- Hard stop that ends a robot joint's travel if its limit switch fails.
- Datum: underside of the joint's fixed flange, Ø66. The lug hangs below it.
- Flange: one Ø2.6 hole at radius 29.7, with a counterbore on the far side for an M2.5 head.
- Housing under the flange: a Ø55 land, from 6 mm below the datum downward.
- A dog on the rotating band, radius 28.8 to 31.7, passes with its top 7 mm below the datum. The band's rim follows at 9 mm and must never touch.
- A stalled drive pushes with 14 N·m.
- The lug takes up 18° of the circle.
- 18 a year.

Height comes first. The dog's top is 7 mm down and the band's rim 9 mm, so a lug 8.5 mm high catches 1.5 mm of the dog and clears the rim by 0.5 mm.

With one screw, the lug could swivel when it is hit. Its inner face is therefore an arc that sits 0.05 mm off the housing's Ø55 land and stops it from turning. The outer face follows the flange's edge.

At the screw's radius, 14 N·m is 14 / 0.0297 = 470 N. The dog touches about 2.9 × 1.5 mm, so the pressure is 108 MPa. That is easy for aluminium 7075-T6 but high for soft alloys. A steel M2.5 screw takes the shear. Its thread runs right through the lug. The dog pushes 7.75 mm below the flange, so it also tips the lug about its far edge, 4.65 mm from the screw: 470 × 7.75 / 4.65 = 780 N of pull. Over the thread's 3.39 mm², pull and shear are 231 and 139 MPa, which together count as 333 MPa. A class 8.8 screw yields at 640 MPa and holds.

The piece is a plain ring segment, milled from plate. It fits either end of the travel.

The model, in CadQuery:

```python
"""Stop lug. Its inner arc on the gear housing keeps it from turning; a steel screw in a close hole takes the 470 N of a stalled drive."""

import math
import cadquery as cq

FLANGE_R = 33
HOUSING_SEAT_R = 27.5
LUG_HALF, LUG_H = 9, 8.5
LUG_SCREW_R = 29.7


def polar(r, angle):
    return r * math.cos(math.radians(angle)), r * math.sin(math.radians(angle))


def sector(inner, outer, middle, half, z):
    """A piece of a ring, lying at height z."""
    return (
        cq.Workplane("XY", origin=(0, 0, z))
        .moveTo(*polar(inner, middle - half))
        .lineTo(*polar(outer, middle - half))
        .threePointArc(polar(outer, middle), polar(outer, middle + half))
        .lineTo(*polar(inner, middle + half))
        .threePointArc(polar(inner, middle), polar(inner, middle - half))
        .close()
    )


lug = (
    sector(HOUSING_SEAT_R + 0.05, FLANGE_R, 0, LUG_HALF, 0)
    .extrude(-LUG_H)
    .pushPoints([(LUG_SCREW_R, 0)])
    .hole(2.5)
)

result = lug
```
